- **Job:** pulls a paint regulator's inlet onto a fixed supply fitting, though neither can be turned.
- **Supply side:** 3/8 NPSM male thread, 18 threads an inch. The seal is on a 60° cone, not on the thread; the cone's tip lies 4.5 mm inside the nut's mouth.
- **Regulator side:** the nut stays captive on a tail with a 15.2 mm head. Behind the head, from 11.2 to 13.5 mm from the mouth, is a neck of 13 mm diameter; then the tail widens again to 15.2 mm.
- **Motion:** turns freely until tightened with a spanner.
- **Load:** 17.2 bar pushes the joint apart with about 400 N, besides the tightening force.
- **Environment:** paint spills and solvent wiping.
- **Quantity:** 4,000 a year.

The head is larger than the neck, so a finished one-piece nut can't be slipped on. The lip is therefore left open, passed over the head and swaged in to 13.3 mm. This needs a ductile metal that also resists paint and solvents: 316 stainless, turned from 22 mm hexagon bar and passivated.

The nut is 13.2 mm long. Its 2 mm lip fits the 2.3 mm neck with 0.3 mm of end play and 0.15 mm of radial clearance, so it spins freely. The lip overlaps the head by about 0.95 mm all round. Pressure alone shears it at 400 / (π × 15.2 × 2) = 4.2 MPa. Tightening loads it much more, so the swaged lip is to be proved by a torque test.

The NPSM thread is 9.5 mm deep on a 15.4 mm core, which also gives the head room. The hexagon takes the first 7.5 mm; behind it a round collar of 21.5 mm carries the lip.

The model, in OpenSCAD:

```openscad
/* Swivel nut. */

$fn = 96;
eps = 0.01;

NPSM_38 = [17.1, 25.4 / 18, 15.4];  // 3/8 NPSM
UNION_AF = 22;
SWIVEL_HEX_L = 7.5;
SWIVEL_L = 13.2;
SWIVEL_COLLAR_D = 21.5;
SWIVEL_LIP_D = 13.3;
SWIVEL_LIP_T = 2;
SWIVEL_THREAD_L = 9.5;

// The turned outline of a hexagon from z0 to z1: corners taken off, both edges chamfered.
function hex_rim(af, z0, z1) =
    let (
        flat = af / 2 - 0.2,
        corner = round(5.6 * af) / 10,
        slope = round(5 * (corner - flat)) / 10
    )
    [[flat, z0], [corner, z0 + slope], [corner, z1 - slope], [flat, z1]];

// A plain hole from the bottom face up.
module bore(d, length) {
    translate([0, 0, -eps])
        cylinder(d = d, h = length + eps);
}

rim = hex_rim(UNION_AF, 0, SWIVEL_HEX_L);

SWIVEL_NUT = [
    rim[0], rim[1], rim[2],
    [SWIVEL_COLLAR_D / 2, SWIVEL_HEX_L],
    [SWIVEL_COLLAR_D / 2, SWIVEL_L - SWIVEL_LIP_T],
];
end = [SWIVEL_COLLAR_D / 2 - 1.2, SWIVEL_L];

module hexagon() {
    translate([0, 0, -eps])
        cylinder(d = UNION_AF / cos(30), h = SWIVEL_L + 2 * eps, $fn = 6);
}

difference() {
    intersection() {
        rotate_extrude()
            polygon(concat([[0, 0]], SWIVEL_NUT, [end, [0, end[1]]]));
        hexagon();
    }
    bore(NPSM_38[0], SWIVEL_THREAD_L);
    bore(NPSM_38[2], SWIVEL_L - SWIVEL_LIP_T);
    bore(SWIVEL_LIP_D, SWIVEL_L + eps);
}
```
